The middle leg of a three-leg, three-phase transformer core carries one phase's flux between the lower and the upper yoke.

- Flux: 4 V a turn at 60 Hz, at no more than 1.55 T, as the unit may make 50 dB at most in an electrical room.
- Yokes: 90 mm deep, stacked 116 mm thick, with their inner edges 440 mm apart. Their sheets run lengthwise, at right angles to the leg. They will be notched to suit the leg's ends, to half their depth at most.
- The upper yoke is laid in sheet by sheet after the coils are on.
- A coil with an opening of 96 x 128 mm drops over the leg. Leave at least 2.5 mm at each side, and 5 mm at front and back, for insulation and wedges.
- Core losses run day and night, so they count for more than the price of the material.
- 2,000 a year.

Flux density fixes the section. With 90 x 116 mm and 96% of the stack being steel, it is 4 / (4.44 × 60 × 0.01044 × 0.96) = 1.5 T, inside the limit set for noise. This also leaves 3 mm beside the leg and 6 mm before and behind it in the coil's opening.

The leg is stacked from 0.3 mm grain-oriented sheets, with the grain along the leg. Thin, insulated sheets keep eddy currents small, and this steel loses least when flux follows its grain.

At the yokes the flux must turn through a right angle. Each end is therefore cut to a point with two 45° flanks, which reaches 45 mm into the yoke and makes the leg 530 mm from tip to tip. A square butt end would drive the flux across the yoke's grain.

The points step sideways through five positions, 3 mm apart, repeated through the stack. Each joint is then bridged by the neighbouring sheets, where joints all in line would form one gap. The steps are drawn as 20 packets, each 5.8 mm thick.

The part in CadQuery (millimetres):

```python
"""Centre leg. Its points step sideways with the yokes' notches."""

import cadquery as cq

LEG_W, STACK = 90, 116  # the section of legs and yokes
WINDOW_H = 440
LAP_STEP, LAP_STEPS, BOOKS = 3, 5, 4  # step-lap joints


def packets():
    """Each packet of laminations as its plane's offset, its thickness and how far it is shifted, so that the joints of neighbours overlap."""
    count = BOOKS * LAP_STEPS  # a step of two sheets is drawn as a thicker packet
    return [(STACK / 2 - (n + 1) * STACK / count, STACK / count, (n % LAP_STEPS - LAP_STEPS // 2) * LAP_STEP) for n in range(count)]


half, shoulder = LEG_W / 2, WINDOW_H / 2
leg = cq.Workplane("XZ")
for offset, thickness, shift in packets():
    point = [(-half, shift - shoulder), (shift, -shoulder - half), (half, -shift - shoulder)]
    packet = (
        cq.Workplane("XZ")
        .workplane(offset=offset)
        .polyline(point + [(-x, -z) for x, z in point])
        .close()
        .extrude(thickness)
    )
    leg = leg.union(packet)

result = leg
```
